- Covers the seam where a belt cover meets the flange at the root of a robot's wrist, and keeps spatter out of it.
- Datum: the seam's middle, x toward the cover. Both surfaces are aluminium and lie level.
- The flange shows 12 mm beyond the seam and is flat for 80 mm along it; past that its corners round off. The cover is flat for at least 80 mm too, but its edge is rounded by 4 mm along the seam.
- Two M4 button screws, heads Ø7.6, pass through the 14 mm cover at x 9, y ±33. They also hold that end of the cover down.
- One on each side of the wrist, 240 a year.

The strip has two jobs: bridging the seam, and spreading two screw heads over the cover's end. A flat piece of 2 mm aluminium sheet does both. It is laser-cut from 5052, which doesn't rust and needs no paint.

It is 25 mm wide, with 10 mm over the flange and 15 mm on the cover. Only the cover side is screwed, so the cover still comes off without touching the flange. The length of 80 mm ends where the flange's corners begin to fall away; any longer and the ends would stand clear and catch. The cover's rounded edge leaves a groove under the strip, 4 mm wide and open at both ends, where spatter could still get in. So each end is closed at fitting with a dab of heat-resistant silicone, out to the cover's corner; it is cut through when the cover comes off, and renewed when it goes back.

The Ø4.5 holes leave 6 mm from their centres to the strip's edge, so the heads bear fully. R2 corners take the points off the outline, but the laser leaves the edges square, and square edges can scratch hands and hoses. So they are broken by 0.5 mm on both sides before the strip is fitted.

CAD program (CadQuery, mm):

```python
"""Wrist strip. The seam's middle lies at x = -118, y = 0, and the strip's underside on z = 0. At fitting, silicone closes the ends of the groove under it."""

import cadquery as cq

EDGE_BREAK = 0.5  # on the outline of each side

CLEAR = {3: 3.4, 4: 4.5, 5: 5.5, 6: 6.6, 8: 9, 10: 11, 12: 13.5, 16: 17.5, 20: 22}

STRIP_SCREWS = [(-109, -33), (-109, 33)]

thickness = 2

result = (
    cq.Workplane("XY")
    .center((-128 - 103) / 2, 0)
    .rect(-103 + 128, 40 + 40)
    .extrude(thickness)
    .edges("|Z")
    .fillet(2)
    .faces("<Z or >Z")
    .edges()
    .chamfer(EDGE_BREAK)
    .faces(">Z")
    .workplane(origin=(0, 0, 0))
    .pushPoints(STRIP_SCREWS)
    .hole(CLEAR[4])
)
```
